Under a robot's outer arm a ball spline nut hangs from the frame and turns at up to 1400°/s. This housing keeps fingers off it and dust out. Take the shaft's axis and the frame's flat underside as datum, x pointing away from the elbow. The nut's fixed ring is 56 mm across and reaches 15 mm down. The turning nut is 42 mm across, narrows to 38 mm for its last 7 mm, and ends 45 mm down. A 40 mm collar on the shaft rises against the nut's end and must touch nothing else. The frame has M4 threads at (0, ±48) and (-120, ±32). There is no load beyond a knock, in a dry workshop at room temperature. 1,200 a year.

A light guard in this number is an ABS moulding, pulled straight down, with 2.5 mm walls and drafts of 1.5 to 3°.

It ends 44.5 mm down, half a millimetre above the nut's end, so the collar meets steel and never the plastic. The hole is 44 mm, so the housing slips up over the 42 mm nut, and 3 mm stays free round the nut's narrow end.

The depth is taken in steps. The upper one, 18 mm deep and 84 mm wide, surrounds the fixed ring and runs back to the rear pair of screws. A second goes to 30 mm, and a round nose covers the rest of the nut. Stepping keeps the walls close to what they cover.

Four lugs, 3.5 mm thick, stand outside the walls, so their screws are reached from below. The roots of the steps are rounded 1.2 mm, and the lower edges of the upper step and of the nose 1.5 mm. The second step's lower edge is left sharp: its ledge round the nose is only 2.2 mm wide, and the root takes 1.2 mm of that.

CAD program (FreeCAD, mm):

```python
"""Lower housing."""

import math
import FreeCAD as App
import Part
from FreeCAD import Vector

CLEAR = {3: 3.4, 4: 4.5, 5: 5.5, 6: 6.6, 8: 9, 16: 17.5}
INSIDE_R = 1.5  # in the inside corners of mouldings, half a wall or more
COVER_EDGE = 1.5
BLUE_WALL, BLUE_DRAFT, BLUE_STEPS, BLUE_NOSE_R, BLUE_RING_R, BLUE_HOLE = 2.5, 3, (18, 30, 44.5), 32.5, 29.5, 44
BLUE_PLAN, BLUE_CORNER, BLUE_TAIL = [(38, 24), (21, 42), (-25, 42), (-139, 22)], 10, (-112, 13)
BLUE_ROOT = 1.2  # at the root of each step
BLUE_SCREWS, BLUE_LUG = [(x, s * y) for x, y in ((0, 48), (-120, 32)) for s in (1, -1)], (6, 3.5)


def both_sides(half):
    """A whole outline from its half at +y."""
    return [*half, *[(x, -y) for x, y in half[::-1]]]


def corner_circles(points, radius):
    """The circles (x, y, r) that round the corners of a convex outline."""
    points = [Vector(x, y, 0) for x, y in points]
    circles = []
    for i, p in enumerate(points):
        u = (points[i - 1] - p).normalize()
        v = (points[(i + 1) % len(points)] - p).normalize()
        middle = (u + v).normalize()
        centre = p + middle * (radius / middle.cross(u).Length)
        circles.append((centre.x, centre.y, radius))
    return circles


def belt(circles, inset, z):
    """The outline around circles (x, y, r) in anticlockwise order, or what lies that far inside it."""
    normals = []
    for (x1, y1, r1), (x2, y2, r2) in zip(circles, circles[1:] + circles[:1]):
        along = math.atan2(y2 - y1, x2 - x1)
        normals.append(along - math.acos((r1 - r2) / math.hypot(x2 - x1, y2 - y1)))
    arcs = []
    for i, (x, y, r) in enumerate(circles):
        start = normals[i - 1]
        end = start + (normals[i] - start) % (2 * math.pi)
        arcs.append(Part.makeCircle(r - inset, Vector(x, y, z), Vector(0, 0, 1), math.degrees(start), math.degrees(end)))
    edges = []
    for a, b in zip(arcs, arcs[1:] + arcs[:1]):
        edges += [a, Part.makeLine(a.Vertexes[-1].Point, b.Vertexes[0].Point)]
    return Part.Wire(edges)


def drafted(circles, inset, depth):
    """A belt's solid from z = 0 down, narrower toward its bottom."""
    narrower = depth * math.tan(math.radians(BLUE_DRAFT))
    return Part.makeLoft([belt(circles, inset, 0), belt(circles, inset + narrower, -depth)], True, True)


def bore(places, d, depth):
    """Flat-bottomed holes, each down from z = 0."""
    return [Part.makeCylinder(d / 2, depth, Vector(x, y, -depth)) for x, y in places]


def blue_body(wall):
    """The lower housing's outside, or what lies that far inside it; its origin is on the shaft, under the frame."""
    first, second, third = BLUE_STEPS
    body = drafted([(0, 0, BLUE_NOSE_R + 1), (BLUE_TAIL[0], 0, BLUE_TAIL[1])], wall, second - wall)

    # the floor rises toward the tail
    hinge = Vector(-BLUE_NOSE_R, -50, wall - second)
    rise = Vector(BLUE_TAIL[0] + BLUE_NOSE_R - 8, 0, second - first - 1)
    low, high = hinge - rise, hinge + rise * 2
    below = Part.makePolygon([low, high, Vector(high.x, high.y, low.z), low])
    body = body.cut(Part.Face(below).extrude(Vector(0, 100, 0)))
    if wall:
        body = body.makeFillet(BLUE_ROOT, [e for e in body.Edges if max(v.Z for v in e.Vertexes) < -1])

    plan = corner_circles(both_sides(BLUE_PLAN), BLUE_CORNER)
    body = body.fuse(drafted(plan, wall, first - wall)).removeSplitter()

    def shelf():
        return next(f for f in body.Faces
                    if type(f.Surface) is Part.Plane and abs(f.CenterOfMass.z - (wall - first)) < 1e-3)

    body = body.makeFillet(INSIDE_R if wall else COVER_EDGE, shelf().OuterWire.Edges)
    if not wall:
        face = shelf()
        inner = [w for w in face.Wires if not w.isSame(face.OuterWire)]
        body = body.makeFillet(BLUE_ROOT, inner[0].Edges)

    ring_r, ring_h = BLUE_RING_R + 0.5 - wall, third - first - wall
    ring_end = ring_r - ring_h * math.tan(math.radians(BLUE_DRAFT / 2))
    ring = Part.makeCone(ring_r, ring_end, ring_h, Vector(0, 0, -first), Vector(0, 0, -1))
    body = body.fuse(ring).removeSplitter()
    if not wall:
        root = [e for e in body.Edges
                if type(e.Curve) is Part.Circle and abs(e.CenterOfMass.z + second) < 1e-3 and e.Curve.Radius < ring_r]
        body = body.makeFillet(BLUE_ROOT, root)
    bottom = [e for e in body.Edges if e.CenterOfMass.z < wall - third + 0.01]
    return body.makeFillet(INSIDE_R if wall else COVER_EDGE, bottom)


def lugs(places, radius, inward):
    """Screw lugs that reach in toward y = 0."""
    return [drafted([(x, y, radius), (x, y - math.copysign(inward, y), radius)], 0, BLUE_LUG[1]) for x, y in places]


housing = blue_body(0)
housing = housing.fuse(lugs(BLUE_SCREWS, BLUE_LUG[0], 12)).removeSplitter()
housing = housing.cut(blue_body(BLUE_WALL))
housing = housing.cut(bore(BLUE_SCREWS, CLEAR[4], BLUE_LUG[1]))
housing = housing.cut(bore([(0, 0)], BLUE_HOLE, BLUE_STEPS[2]))

result = housing.removeSplitter()
Part.show(result)
```
